Above a 150 W arc lamp, a benchtop instrument needs a surround that leads cooling air in and lets the lamp be lifted out; users can touch it, so it must be earthed and stay below 70 °C. Taking as datum the point where the lamp's axis meets the housing, whose top falls rearward at 14.5°, an 83 x 65 mm duct rises round the axis, a hot baffle of 56 x 54 mm reaches 36 mm up, an earth wire comes up 34 mm left and 39 mm behind, and two 9.5 mm bosses, 3.5 mm high, stand 52 mm left, 15 mm in front and 32 mm right, 40 mm behind. A cap 114 mm wide, centred 9 mm to the left, with arches in both sides that let the air in, is drawn down onto it by M4 screws in a plane from 53 mm up, 32 mm in front, to 20 mm up, 50 mm behind; yearly need 1,000.

Steel suits this place: the baffle comes within about 8 mm of the front wall, which leans towards it, and about 20 mm of the right wall, and a metal skin can be bonded to earth. Laser-cut 1 mm sheet, folded to an open tray, needs no mould and no welding. The corners stay open by 0.2 to 0.3 mm.

The floor lies on the sloping housing. Front and sides are bent square to it, while the rear wall is bent by 104.5° and so stands upright. The side walls are cut along the cap's plane and carry it. Over the lamp they end 40 mm above the housing, higher than the baffle's roof there.

The floor's opening leaves about 1.5 mm round the duct and has a notch for the earth wire, which ends on a stud in a 4 mm hole. Two 10.6 mm holes drop over the bosses and locate the tray. The cap then holds it down, so it needs no screws of its own. Its surface temperature is to be tested.

The model, in CadQuery:

```python
"""Chimney.

The origin is midway across the front wall's outer face, level with the floor's upper face; y runs rearward down the slope, z square to the floor.
The brief's datum, where the lamp's axis meets the housing, is at (9, 44.4, -1) here, and at (-70, 145) among the points of the plan.
"""

from math import cos, radians, sin, tan
import cadquery as cq

BACK_TILT = 14.5

CHIMNEY_X, CHIMNEY_W, CHIMNEY_T, CHIMNEY_Y, CHIMNEY_H = -79, 114, 1, (102, 195), (43, 33)
CAP_SCREWS = [(-122, 130), (-38, 185)]
FLUE = [(-113, 111), (-27, 111), (-27, 179), (-96, 179), (-96, 188), (-113, 188)]  # round the lamp's duct and the earth wire
FLUE_R = 3
CHIMNEY_BOND = (-44, 58)

t, half, length = CHIMNEY_T, CHIMNEY_W / 2, (CHIMNEY_Y[1] - CHIMNEY_Y[0]) / cos(radians(BACK_TILT))
y0, y1 = 2 * t, length - 2 * t * tan(radians(45 + BACK_TILT / 2))
tilt_sin, tilt_cos = sin(radians(BACK_TILT)), cos(radians(BACK_TILT))


def sloped(points):
    """Points of the plan, laid on the sloping floor."""
    return [(x - CHIMNEY_X, (y - CHIMNEY_Y[0]) / tilt_cos) for x, y in points]


def folded(plane, start, end, angle=90):
    """Section of the floor from start to end, with a bend of radius t up from each edge; angle is that of the bend at the end."""

    def first(r, turn):
        return start - r * sin(radians(turn)), t - r * cos(radians(turn))

    def last(r, turn):
        return end + r * sin(radians(turn)), t - r * cos(radians(turn))

    return (
        plane.moveTo(start, -t)
        .lineTo(end, -t)
        .threePointArc(last(2 * t, angle / 2), last(2 * t, angle))
        .lineTo(*last(t, angle))
        .threePointArc(last(t, angle / 2), (end, 0))
        .lineTo(start, 0)
        .threePointArc(first(t, 45), (start - t, t))
        .lineTo(start - 2 * t, t)
        .threePointArc(first(2 * t, 45), (start, -t))
        .close()
    )


# floor
floor = folded(cq.Workplane("YZ"), y0, y1, 90 + BACK_TILT).extrude(half - 2 * t, both=True)
side_bends = folded(cq.Workplane("XZ", origin=(0, y1, 0)), 2 * t - half, half - 2 * t).extrude(y1 - y0)
flue = cq.Workplane("XY").polyline(sloped(FLUE)).close().extrude(-t).edges("|Z").fillet(FLUE_R)
screws = cq.Workplane("XY").pushPoints(sloped(CAP_SCREWS)).circle(10.6 / 2).extrude(-t)
bond = cq.Workplane("XY").center(*CHIMNEY_BOND).circle(4 / 2).extrude(-t)
floor = floor.union(side_bends).cut(flue).cut(screws).cut(bond)

# eaves, as (y, z) over the floor
front = cq.Vector(0, CHIMNEY_H[0] - t)
back = cq.Vector(length - CHIMNEY_H[1] * tilt_sin, CHIMNEY_H[1] * tilt_cos - t)
gap = (back - front).normalized() * (t + 0.3)

# front and back walls
front_wall = (
    cq.Workplane("XY", origin=(0, 0, t))
    .box(CHIMNEY_W, t, front.y - 0.2 - t, centered=(True, False, False))
)
back_plane = cq.Plane(
    origin=(0, y1 + 2 * t * tilt_cos, t + 2 * t * tilt_sin),
    xDir=(1, 0, 0),
    normal=(0, -tilt_cos, -tilt_sin),
)
back_wall = cq.Workplane(back_plane).box(
    CHIMNEY_W, CHIMNEY_H[1] - (length - y1) - 0.1, t, centered=(True, False, False)
)

# side walls
corners = [(y0, t), (t + 0.3, 3 * t), front + gap, back - gap, (y1 + 0.2, 3 * t), (y1, t)]
side_wall = cq.Workplane("YZ").workplane(offset=half - t).polyline(corners).close().extrude(t)

result = (
    floor.union(front_wall)
    .union(back_wall)
    .union(side_wall)
    .union(side_wall.mirror("YZ"))
)
```
